This floor with side walls carries every unit of a 10 kg telecom power supply, one rack unit (44.45 mm) high, that hangs by its front ears in an indoor cabinet; 2,000 are needed a year. From the middle of the rear panel's lower outside edge, 1 mm behind the tray (x across, y forward, z up), M3 screws join the rear panel at x ±216, z 8/35 and x -145/-6/129, z 6, and the covers' 1 mm lips, 444 mm wide outside (top at z 44), at y 30/98/200/268/339, z 36.5; M4 screws join the 2 mm ears at y 293/310, z 8/36, and two partitions put tabs through the floor at x 0.8/110.6, y 143/206/269/332. Two 106.5 mm rectifiers slide in to y 86, one along the +x wall, five breakers 110 mm deep slide in at x -109/-130/-151/-172/-203.5, and boards are screwed on 4 mm above the floor. The service cover is also screwed down, with M3, to tabs at x -214, y 105/220. Two M4 studs hold the contactor at x -188, y 16/100, two M5 studs the positive busbar's earth link at x -172/-185, y 124, and 18 M3 floor screws from below the inner walls, the busbars' insulators and one board, at the places listed in the program.

The tray is one channel of 1 mm galvanised steel, turret-punched, folded and powder-coated, so 2,000 a year need no dedicated die. Steel holds threads better than aluminium; even so, the drawn collars, 2 mm deep with the sheet, give an M3 screw only four turns. The channel is 442 mm wide outside, which brings the covers' lips flush at 444 mm.

Floor screws and partition tabs sit in countersinks, because a body 44 mm high with its cover leaves only 0.45 mm of the rack unit for anything that stands out below.

Collars and screw tips reach 1 mm inside the walls. A rib embossed 1.5 mm inward on the +x side therefore keeps the outer rectifier clear of them. Straps lanced 2 mm up from the floor stop both rectifiers and guide each breaker at two places, without extra parts. Small flanges at the rear take the panel's seven screws.

The model, in FreeCAD:

```python
"""Tray."""

import FreeCAD as App
import Part
from FreeCAD import Vector
from math import radians, sqrt, tan

EAST = Vector(1, 0, 0)
FRONT = Vector(0, 1, 0)
REAR = Vector(0, -1, 0)
UP = Vector(0, 0, 1)
DOWN = Vector(0, 0, -1)
SIDES = (1, -1)
SHEET, BEND_R, RELIEF = 1, 1, 1
CORNER = BEND_R + SHEET
COLLAR_H = 1  # all that 1 mm sheet gives: about four turns of M3, which strip at about twice the screw's preload
CLEAR = {2.2: 2.4, 2.5: 2.7, 3: 3.3, 4: 4.3, 5: 5.5}
FLAT_HEAD = {3: 4.6, 4: 6.6}
STANDOFF_D = 4.2
BRIDGE_L, BRIDGE_W, BRIDGE_H = 14, 3, 2
TIE_BRIDGE_L, TIE_BRIDGE_H = 18, 3
WIDTH, DEPTH, HEIGHT = 444, 350, 44
MID, ROOF, WALL_X = HEIGHT / 2, HEIGHT - SHEET, WIDTH / 2 - SHEET
LIP_Z, SIDE_SCREW_Z, SIDE_SCREW_Y = 31.5, 36.5, (30, 98, 200, 268, 339)
WALL_TAB_X, WALL_TAB_Y, WALL_TAB_L, TAB_W, TAB_L = -214, (105, 220), 11.5, 16, 11
WALL_RIB_Y, WALL_RIB_W, WALL_RIB_H = (95, 346), 4, 1.5  # steers the outer rectifier past collars and screw tips
FRONT_NOTCH_X, FRONT_NOTCH_W, FRONT_NOTCH_L, FRONT_NOTCH_R = (111.5, 5.5), 13, 8, 2.5
EAR_Y = 325
EAR_SCREWS = [(y, z) for y in (-15, -32) for z in (-14, 14)]
PANEL_END_X, PANEL_END_Z, WALL_FLANGE_W = 216, (8, 35), 9
PANEL_SCREW_X = (-145, -6, 129)
PANEL_SCREW_Z = 6
PANEL_SCREWS = [(s * PANEL_END_X, z) for s in SIDES for z in PANEL_END_Z] + [(x, PANEL_SCREW_Z) for x in PANEL_SCREW_X]
TERMINAL_X = -75.5
SPACER_Y = 22
SPACER_PITCH = 43.5
SPACERS = [(TERMINAL_X + k * SPACER_PITCH, SPACER_Y) for k in (-1, 0, 1)]
BAY_W, BAY_Y = 107.4, 86
PARTITION_RIB_H = 1.4
BAY_X = [WALL_X - SHEET - WALL_RIB_H - BAY_W / 2 - k * (BAY_W + SHEET + PARTITION_RIB_H) for k in (0, 1)]
BAY_X = [WALL_X - SHEET - PARTITION_RIB_H - BAY_W / 2 - k * (BAY_W + SHEET + PARTITION_RIB_H) for k in (0, 1)] \
    if WALL_RIB_H == PARTITION_RIB_H else BAY_X
PARTITION_X = [x - BAY_W / 2 for x in BAY_X]
PARTITION_TAB_Y = [143 + 63 * k for k in range(4)]
STAKES = [(x - SHEET / 2, y) for x in PARTITION_X for y in PARTITION_TAB_Y]
FOOT_SCREW_X = -7.5
FOOT_Y = 78
REAR_FOOT_Y = 12
BAY_STOP_X = 45.5
CHANNEL_SCREW_X = -83
CHANNEL_FLOOR_Y = (170, 250, 335)
LOAD_X = [-109 - 21 * k for k in range(4)]
BATTERY_X = -203.5
BREAKER_X = [*LOAD_X, BATTERY_X]
BREAKER_GUIDE_Y = (265, 328)
POST_X = -185.5
POST_SCREW_Y = (286, 327)
SOCKET_EAR_X = 41
SOCKET_SCREW_Y = 65
SOCKET_SCREWS, PLAIN_SCREWS = [(x + s * SOCKET_EAR_X, SOCKET_SCREW_Y) for x in BAY_X for s in SIDES], [(14, 14), (60, 14), (210, 28)]
INTERFACE_SCREWS = [(-88, 128), (-16, 128), (-16, 78)]
SENSE_SCREWS = [(-195, 234), (-125, 234)]
SENSE_TIE, SHUNT_TIE = (-122, 170), (-152, 148)
NEGATIVE_X, POSITIVE_X, LINK_X = -119, -143, -202
SUPPORT_Y = (84, 220)
NEGATIVE_SUPPORTS = [(NEGATIVE_X, y) for y in SUPPORT_Y] + [(-169, SUPPORT_Y[1])]
POSITIVE_SUPPORTS = [(POSITIVE_X, y) for y in SUPPORT_Y] + [(-184, SUPPORT_Y[1])]
BATTERY_SUPPORTS = [(LINK_X, 204), (LINK_X, SUPPORT_Y[1])]
CONTACTOR_POLE = 14
CONTACTOR_FEET = 42
CONTACTOR_AT = (LINK_X + CONTACTOR_POLE, 58)
CONTACTOR_STUDS = [(CONTACTOR_AT[0], CONTACTOR_AT[1] + s * CONTACTOR_FEET) for s in SIDES]
BOND_Y = 124
BOND_STUDS = [(x, BOND_Y) for x in (-172, -185)]
BOARD_SCREWS = PLAIN_SCREWS + INTERFACE_SCREWS
TRAY_STANDOFFS = BOARD_SCREWS + SOCKET_SCREWS + SPACERS
LOW_SUPPORTS = NEGATIVE_SUPPORTS + BATTERY_SUPPORTS
POST_SCREWS = [(POST_X, y) for y in POST_SCREW_Y]
FOOT_SCREWS = [(x + FOOT_SCREW_X, FOOT_Y) for x in PARTITION_X] + [(PARTITION_X[1] + FOOT_SCREW_X, REAR_FOOT_Y)]
WALL_SCREWS = FOOT_SCREWS + [(CHANNEL_SCREW_X, y) for y in CHANNEL_FLOOR_Y] + POST_SCREWS
FLOOR_SCREWS = WALL_SCREWS + LOW_SUPPORTS + POSITIVE_SUPPORTS + SENSE_SCREWS
GUIDES = [(x, y) for x in BREAKER_X for y in BREAKER_GUIDE_Y]
BRIDGES = [(GUIDES, 90, BRIDGE_L, BRIDGE_H),  # places, angle, length, height
           ([(x - BAY_STOP_X, BAY_Y - BRIDGE_W / 2) for x in BAY_X], 0, BRIDGE_L, BRIDGE_H),
           ([SENSE_TIE], 90, TIE_BRIDGE_L, TIE_BRIDGE_H), ([SHUNT_TIE], 0, TIE_BRIDGE_L, TIE_BRIDGE_H)]


def span(middle, size):
    return middle - size / 2, middle + size / 2


def block(*spans):
    return Part.makeBox(*(max(s) - min(s) for s in spans), Vector(*(min(s) for s in spans)))


def rod(at, way, d, length):
    return Part.makeCylinder(d / 2, length, at, way)


def collars(body, points, way, d, t=SHEET, high=COLLAR_H):
    """Drawn and tapped collars; the points lie on the face where the screw enters."""
    body = body.fuse([rod(at + way * t, way, d + t, high) for at in points]).removeSplitter()
    return body.cut([rod(at, way, d, t + high) for at in points])


def countersinks(points, d, t=SHEET):
    r, head = CLEAR[d] / 2, FLAT_HEAD[d] / 2
    sink = head - r
    return [Part.makeCone(head, r, sink, Vector(x, y, 0)).fuse(Part.makeCylinder(r, t - sink, Vector(x, y, sink)))
            for x, y in points]


def folded(points, way, t=SHEET, r=BEND_R):
    """Sheet whose middle runs through points, with square bends of inside radius r, all to one side."""
    legs = [(b - a).normalize() for a, b in zip(points, points[1:])]
    middle = r + t / 2
    outlines, starts, ends = [], [], []
    for radius in (r, r + t):
        start = points[0] - legs[1] * (radius - middle)
        end = points[-1] + legs[-2] * (radius - middle)
        starts.append(start)
        ends.append(end)
        edges = []
        for corner, u, v in zip(points[1:], legs, legs[1:]):
            centre = corner + (v - u) * middle
            a, b = centre - v * radius, centre + u * radius
            edges.append(Part.LineSegment(start, a).toShape())
            edges.append(Part.Arc(a, centre + (u - v) * (radius / sqrt(2)), b).toShape())
            start = b
        edges.append(Part.LineSegment(start, end).toShape())
        outlines.append(edges)
    inside, outside = outlines
    section = Part.Wire(inside + [Part.LineSegment(*ends).toShape()] + outside[::-1]
                        + [Part.LineSegment(*starts).toShape()])
    return Part.Face(section).extrude(way)


def bridge(long, high):
    """A strap lanced up from the floor, with ramps of 45 degrees."""
    half, top, mitre = long / 2, long / 2 - high, SHEET / 2 * tan(radians(45 / 2))
    side = [(top - mitre, high), (half - mitre, 0), (half + mitre, 0), (half + mitre, SHEET), (top + mitre, high + SHEET)]
    outline = side + [(-x, z) for x, z in reversed(side)]
    section = Part.makePolygon([Vector(x, -BRIDGE_W / 2, z) for x, z in outline + outline[:1]])
    return Part.Face(section).extrude(FRONT * BRIDGE_W)


def wall_rib(x, ys, high):
    """Embossed toward -x from the face at x."""
    sections = []
    for inset in (0, high):
        y1, y2 = ys[0] + inset, ys[1] - inset
        z1, z2 = span(MID, WALL_RIB_W + 2 * (high - inset))
        corners = [(y1, z1), (y2, z1), (y2, z2), (y1, z2), (y1, z1)]
        sections.append(Part.makePolygon([Vector(x - inset, y, z) for y, z in corners]))
    return Part.makeLoft(sections, True, True)


def front_notches():
    """The notches ahead of the partitions, alike in floor and cover."""
    slots = block(span(0, WIDTH), (DEPTH, DEPTH + SHEET), (0, SHEET))
    for x in FRONT_NOTCH_X:
        slots = slots.fuse(block(span(x, FRONT_NOTCH_W), (DEPTH - FRONT_NOTCH_L, DEPTH), (0, SHEET)))
    slots = slots.removeSplitter()
    mouths = [e for e in slots.Edges
              if abs(e.CenterOfMass.y - DEPTH) < 0.01
              and abs(e.CenterOfMass.z - SHEET / 2) < 0.01
              and abs(e.CenterOfMass.x) < WIDTH / 2 - 1]
    return slots.makeFillet(FRONT_NOTCH_R, mouths)


wall, skin = WALL_X - SHEET / 2, SHEET / 2
tray = folded([Vector(-wall, DEPTH, ROOF - BEND_R), Vector(-wall, DEPTH, skin),
               Vector(wall, DEPTH, skin), Vector(wall, DEPTH, ROOF - BEND_R)], REAR * (DEPTH - SHEET))

# Flanges and tabs that take the rear panel
gaps, tabs = [], []
rear = (0, SHEET + CORNER + RELIEF)
for s in SIDES:
    gaps.append(block((s * (WALL_X - CORNER - RELIEF), s * WALL_X), rear, (0, CORNER)))
    for z, rim in zip(PANEL_END_Z, (0, HEIGHT)):
        gaps.append(block(span(s * wall, SHEET), rear, (rim, *span(z, WALL_FLANGE_W + 2 * RELIEF))))
        low = z - WALL_FLANGE_W / 2
        tabs.append(folded([Vector(s * wall, TAB_L, low), Vector(s * wall, SHEET + skin, low),
                            Vector(s * (WALL_X - TAB_L), SHEET + skin, low)], UP * WALL_FLANGE_W))
for x in PANEL_SCREW_X:
    gaps.append(block(span(x, TAB_W + 2 * RELIEF), rear, (0, SHEET)))
    left = x - TAB_W / 2
    tabs.append(folded([Vector(left, TAB_L, skin), Vector(left, SHEET + skin, skin),
                        Vector(left, SHEET + skin, TAB_L)], EAST * TAB_W))
tray = tray.cut(gaps).fuse(tabs).removeSplitter()
tray = collars(tray, [Vector(x, SHEET, z) for x, z in PANEL_SCREWS], FRONT, 3)

# Tabs under the service cover
gaps, tabs = [], []
for y in WALL_TAB_Y:
    gaps.append(block(span(-wall, SHEET), span(y, TAB_W + 2 * RELIEF), (ROOF - CORNER - RELIEF, ROOF)))
    front = y + TAB_W / 2
    tabs.append(folded([Vector(-wall, front, LIP_Z), Vector(-wall, front, ROOF - skin),
                        Vector(WALL_TAB_L - WALL_X, front, ROOF - skin)], REAR * TAB_W))
tray = tray.cut(gaps).fuse(tabs).removeSplitter()
tray = collars(tray, [Vector(WALL_TAB_X, y, ROOF) for y in WALL_TAB_Y], DOWN, 3)
for s in SIDES:
    tray = collars(tray, [Vector(s * WALL_X, y, SIDE_SCREW_Z) for y in SIDE_SCREW_Y], Vector(-s, 0, 0), 3)
    tray = collars(tray, [Vector(s * WALL_X, EAR_Y + y, MID + z) for y, z in EAR_SCREWS], Vector(-s, 0, 0), 4)
tray = tray.fuse(wall_rib(WALL_X - SHEET, WALL_RIB_Y, WALL_RIB_H)).removeSplitter()
tray = tray.cut(wall_rib(WALL_X, WALL_RIB_Y, WALL_RIB_H))

gaps, straps = [], []
for points, angle, long, high in BRIDGES:
    for x, y in points:
        place = App.Placement(Vector(x, y, 0), App.Rotation(UP, angle)).toMatrix()
        gaps.append(block(span(0, long), span(0, BRIDGE_W), (-SHEET, SHEET)).transformed(place))
        straps.append(bridge(long, high).transformed(place))
tray = tray.cut(gaps).fuse(straps).removeSplitter()

holes = [front_notches()]
for points, d in ((TRAY_STANDOFFS, STANDOFF_D), (CONTACTOR_STUDS, 4), (BOND_STUDS, 5)):
    holes += [rod(Vector(x, y, 0), UP, d, SHEET) for x, y in points]
tray = tray.cut(holes)
tray = tray.cut(countersinks(FLOOR_SCREWS + STAKES, 3))

result = tray
Part.show(result)
```
